- Bottom of a drip tray under twenty process valves; it must lead every drip to one outlet.
- Datum: the tray's middle in plan, at the height of the walls' feet.
- Walls: inner faces at x = ±713 and y = ±643 mm. The front, rear and right walls have level feet at z = 0; the left wall's foot can be cut to suit this part.
- Outlet: a 129 x 2 mm pipe through the middle of the left wall, axis along x at z = -14. Inside the tray only its lower half remains, 123 mm long and closed by a 2 mm end plate.
- Fall: at least 1% everywhere.
- Liquids: product and cleaning liquid at up to 95 C, and rinse water. They run off at once, so the load is small.
- All edges must be sealed.
- Yearly need: 40.

Liquid from a 1426 x 1286 mm area has to reach the middle of one edge, and a single tilted plane would leave it along the whole left wall.

- **Shape:** two creases run from the outlet to the far corners and divide the sheet into three flat facets. All of them fall to the middle of the left edge, while the other three edges stay level for the walls.
- **Fall:** 18 mm. The creases are the longest way, 1564 mm, so they fall 1.15%; 1% would take 15.6 mm. The facet toward the right wall falls 18 / 1426 = 1.26%.
- **Notch:** 125 x 129 mm, for the half pipe and its end plate. Their rim stands 0.2 to 0.4 mm above the floor's upper side, so it must be dressed flush after welding, or a film of liquid stays behind it.
- **Sheet:** 2 mm 304, laser-cut in one piece, creased on the brake, bead-blasted and passivated. Only its edges and the notch are welded; the area between has no seam. Its sag between the walls takes some of the fall and is to be measured.

CAD program (CadQuery, mm):

```python
"""Tray floor. Three facets that fall to the middle of the left edge."""

import cadquery as cq

TRAY_W = 1430
TRAY_L = 1290
TRAY_T = 2
TRAY_FALL = 18
OUTLET_D = 129
OUTLET_IN = 123

x, y = TRAY_W / 2 - TRAY_T, TRAY_L / 2 - TRAY_T
low = (-x, 0, -TRAY_FALL)
corners = [(-x, -y, 0), (x, -y, 0), (x, y, 0), (-x, y, 0)]

floor = cq.Workplane("XY")
for a, b in zip(corners, corners[1:]):
    facet = cq.Face.makeFromWires(cq.Wire.makePolygon([low, a, b], close=True))
    floor = floor.union(cq.Workplane(obj=cq.Solid.extrudeLinear(facet, cq.Vector(0, 0, TRAY_T))))

outlet = cq.Workplane("XY", origin=low).box(2 * (OUTLET_IN + TRAY_T), OUTLET_D, 4 * TRAY_FALL)

result = floor.cut(outlet)
```
